Keep hands out of a 16B chain that climbs a cabinet's wall from a drive sprocket, our origin, to a second one 606.6 mm along the line of centres; over the chain their radii are 104 and 96, and the upper shaft's end screw stands 86.4 off the wall. Two M8 posts, 90 tall, stand at 150 and 440, 30 off the line toward the taut strand, which itself runs about 90 off it, and on the slack side a tensioner bar 40 wide and 10 thick leaves along the wall at 311. From 527 up, another guard brings the surface 40 forward, its edge rising 15 degrees toward the slack side; the chain is sprayed with grease weekly with everything in place, and we build 120 a year.

A tray bent from one sheet closes the front and all four sides. It is 2 mm DC01, laser-cut, bent and painted, and two screws on the posts hold it.

At 832 x 228 mm it clears the chain by 8 mm at the sides and by at least 10 at the ends. The posts put its inside 90 mm off the wall, 3.6 mm beyond the shaft's end screw.

The rim is 91 mm deep and ends 1 mm off the wall, too little for a finger and enough for paint and weld distortion. Over the neighbouring guard it is cut back to 51 mm, which leaves the same 1 mm. A notch 44 wide and 11 deep lets the tensioner bar out, so the chain can be taken up with the guard on.

An 8 mm hole over the taut strand, 200 mm up, takes the spray tube.

CAD program (build123d, mm):

```python
"""Chain guard. Its rim is cut back where it lies over the neighbouring gear guard, and round the tensioner.

The origin is the middle of its outer face, 300 up the line of centres from the drive sprocket.
x runs up that line, y toward the slack strand and z toward the wall.
"""

from math import acos, atan2, cos, degrees, dist, pi, radians, sin, sqrt, tan
from build123d import *

WALL_Y = 372  # half the cabinet's width: the outer face of its wall
COVER_T = 2
HEAD_X, HEAD_Z, HEAD_TILT, HEAD_L = 890, 1262, 10, 520
HEAD = Pos(HEAD_X, 0, HEAD_Z) * Rot(0, HEAD_TILT, 0)
MID_U = HEAD_L / 2
FRAME_IN = 295
FRAME_T = 40
FRAME_OUT = FRAME_IN + FRAME_T
ROLL_PITCH = 82
LOWER_W = 77
LOWER_U = [MID_U + (k - 2.5) * ROLL_PITCH for k in range(6)]
DRIVEN = 3
COVER_POST = 75
COVER_Y = FRAME_OUT + COVER_POST + COVER_T
DRIVE_X = 1250
SHELF_TOP = 578
REDUCER_H = 103
DRIVE_Z = SHELF_TOP + REDUCER_H
CHAIN_P = 25.4
CHAIN_LINKS = 70
LOWER_TEETH = 23
UPPER_TEETH = 21
CHAIN_PLATE_H = 21
SPRAY_HOLE_D, CHAIN_SPRAY_HOLE = 8, (200, -90)  # a spray tube reaches gears and chain with the guards on
CHAIN_GUARD_ENDS, CHAIN_GUARD_W, CHAIN_POST, CHAIN_GUARD_HOLES = (-116, 716), 228, 90, [(150, -30), (440, -30)]
SHOE_D = 50
SLIDE_W = 40
SLIDE_T = 10
CUT = Mode.SUBTRACT
RIGHT = (1, 0, 0)
BACK = (0, 1, 0)
UP = (0, 0, 1)
SIDES = (-1, 1)


def polar(r, angle):
    return r * cos(radians(angle)), r * sin(radians(angle))


def point(frame, x=0, y=0, z=0):
    return tuple((frame * Pos(x, y, z)).position)


def facing(way, x=0, y=0, z=0):
    """A place whose z axis points along way."""
    return Location(Plane((x, y, z), x_dir=BACK if way[0] else RIGHT, z_dir=way))


def contour(*corners, mode=Mode.ADD):
    """Sketches a closed outline; a corner's third value is its radius."""
    runs = []
    for before, here, after in zip(corners[-1:] + corners[:-1], corners, corners[1:] + corners[:1]):
        p = Vector(here[:2])
        if len(here) == 2:
            runs.append([p])
            continue
        a, b = (Vector(before[:2]) - p).normalized(), (Vector(after[:2]) - p).normalized()
        half, r = acos(a.dot(b)) / 2, here[2]
        runs.append([p + a * r / tan(half), p + (a + b).normalized() * (r / sin(half) - r), p + b * r / tan(half)])
    edges = []
    for run, following in zip(runs, runs[1:] + runs[:1]):
        if len(run) == 3:
            edges.append(Edge.make_three_point_arc(*run))
        if (run[-1] - following[0]).length > 1e-6:
            edges.append(Edge.make_line(run[-1], following[0]))
    add(Face(Wire(edges)), mode=mode)


def sheet_faces(line, t, radius):
    """The two faces of bent sheet that lies to the left of line. radius, or a corner's third value, is the inner one."""
    ways = [(Vector(b[:2]) - Vector(a[:2])).normalized() for a, b in zip(line, line[1:])]
    near, far = [], []
    for p, a, b in zip(line, ways[:1] + ways, ways + ways[-1:]):
        q = Vector(p[:2]) + Vector(-a.Y - b.Y, a.X + b.X) * t / (1 + a.dot(b))
        turn, r = a.cross(b).Z, p[2] if len(p) == 3 else radius
        straight = abs(turn) < 1e-9
        near.append(p[:2] if straight else (*p[:2], r + t * (turn > 0)))
        far.append((q.X, q.Y) if straight else (q.X, q.Y, r + t * (turn < 0)))
    return near, far


def folded(line, t, radius):
    """Sketches the section of a bent sheet."""
    near, far = sheet_faces(line, t, radius)
    contour(*near, *far[::-1])


def block(x0, x1, y0, y1, z0, z1, mode=Mode.ADD):
    with Locations(((x0 + x1) / 2, (y0 + y1) / 2, (z0 + z1) / 2)):
        Box(abs(x1 - x0), abs(y1 - y0), abs(z1 - z0), mode=mode)


def bosses(d, places, way, length, mode=Mode.ADD):
    with Locations(*[facing(way, *p) for p in places]):
        Cylinder(d / 2, length, align=(Align.CENTER, Align.CENTER, Align.MIN), mode=mode)


def drill(d, places, way, depth):
    bosses(d, places, way, depth, CUT)


def tray(width, height, depth, t):
    """A sheet on z = 0 with four flanges bent up to depth, relieved at the corners."""
    for plane, across, along, short in ((Plane.XZ, width, height, 0), (Plane.YZ, height, width, t + 0.25)):
        with BuildSketch(plane, mode=Mode.PRIVATE) as section:
            folded([(-across / 2, depth), (-across / 2, 0), (across / 2, 0), (across / 2, depth)], t, t)
        extrude(section.sketch, along / 2 - 2.5 * t, both=True)
        with BuildSketch(plane, mode=Mode.PRIVATE) as flanges:
            with Locations(*[(s * (across - t) / 2, (depth + 2.5 * t) / 2) for s in SIDES]):
                Rectangle(t, depth - 2.5 * t)
        extrude(flanges.sketch, along / 2 - short, both=True)


def pitch_radius(teeth):
    return CHAIN_P / 2 / sin(pi / teeth)


def apex(a, ra, b, rb):
    """The point at ra from a and rb from b, to the left of the way from a to b."""
    span = b - a
    along = (ra ** 2 - rb ** 2 + span.length ** 2) / (2 * span.length)
    return a + (span * along + Vector(-span.Y, span.X) * sqrt(ra ** 2 - along ** 2)) / span.length


DRIVEN_X, _, DRIVEN_Z = point(HEAD, LOWER_U[DRIVEN], 0, LOWER_W)
CHAIN_CENTRES = dist((DRIVEN_X, DRIVEN_Z), (DRIVE_X, DRIVE_Z))
CHAIN_ANGLE = degrees(atan2(DRIVEN_Z - DRIVE_Z, DRIVEN_X - DRIVE_X))


def chain_path():
    """The rollers, round the drive sprocket at the origin and the roll sprocket on +x; how the drive sprocket stands; and the shoe's centre."""
    upper_links, lower_links = UPPER_TEETH // 2 + 1, LOWER_TEETH // 2 + 1
    free, big = CHAIN_LINKS - upper_links - lower_links, pitch_radius(LOWER_TEETH)
    slack = free // 2
    upper = [Vector(CHAIN_CENTRES, 0) + polar(pitch_radius(UPPER_TEETH), (k - upper_links // 2) * 360 / UPPER_TEETH) for k in range(upper_links + 1)]
    taut = apex(upper[0], (free - slack) * CHAIN_P, Vector(), big)
    stands = degrees(atan2(taut.Y, taut.X))
    lower = [Vector(polar(big, stands - k * 360 / LOWER_TEETH)) for k in range(lower_links, -1, -1)]
    kink = apex(upper[-1], slack // 2 * CHAIN_P, lower[0], (slack - slack // 2) * CHAIN_P)
    corners = [*upper, kink, *lower]
    rollers = [a + (b - a).normalized() * k * CHAIN_P for a, b in zip(corners, corners[1:] + corners[:1]) for k in range(round((b - a).length / CHAIN_P))]
    up, down = ((end - kink).normalized() for end in (upper[-1], lower[0]))
    shoe = kink + (up + down).normalized() * (SHOE_D + CHAIN_PLATE_H) / (up - down).length
    return [(p.X, p.Y) for p in rollers], stands, (shoe.X, shoe.Y)


CHAIN_ROLLERS, DRIVE_TURN, SHOE_AT = chain_path()
CHAIN_GUARD_L, CHAIN_GUARD_MIDDLE = CHAIN_GUARD_ENDS[1] - CHAIN_GUARD_ENDS[0], sum(CHAIN_GUARD_ENDS) / 2

depth, half, lean = CHAIN_POST + 1, CHAIN_GUARD_W / 2, radians(CHAIN_ANGLE + HEAD_TILT)
with BuildPart() as guard:
    tray(CHAIN_GUARD_L, CHAIN_GUARD_W, depth, COVER_T)
    with Locations((-CHAIN_GUARD_MIDDLE, 0)):
        for s in SIDES:
            deck = CHAIN_CENTRES - (LOWER_W + 3 + s * half * cos(lean)) / sin(lean)
            block(deck, CHAIN_GUARD_L, 0, s * half, depth + WALL_Y - COVER_Y, depth, CUT)
        block(SHOE_AT[0] - SLIDE_W / 2 - 2, SHOE_AT[0] + SLIDE_W / 2 + 2, 0, half, depth - SLIDE_T - 1, depth, CUT)
        drill(9, [(x, y, 0) for x, y in CHAIN_GUARD_HOLES], UP, COVER_T)
        drill(SPRAY_HOLE_D, [(*CHAIN_SPRAY_HOLE, 0)], UP, COVER_T)

result = guard.part
```
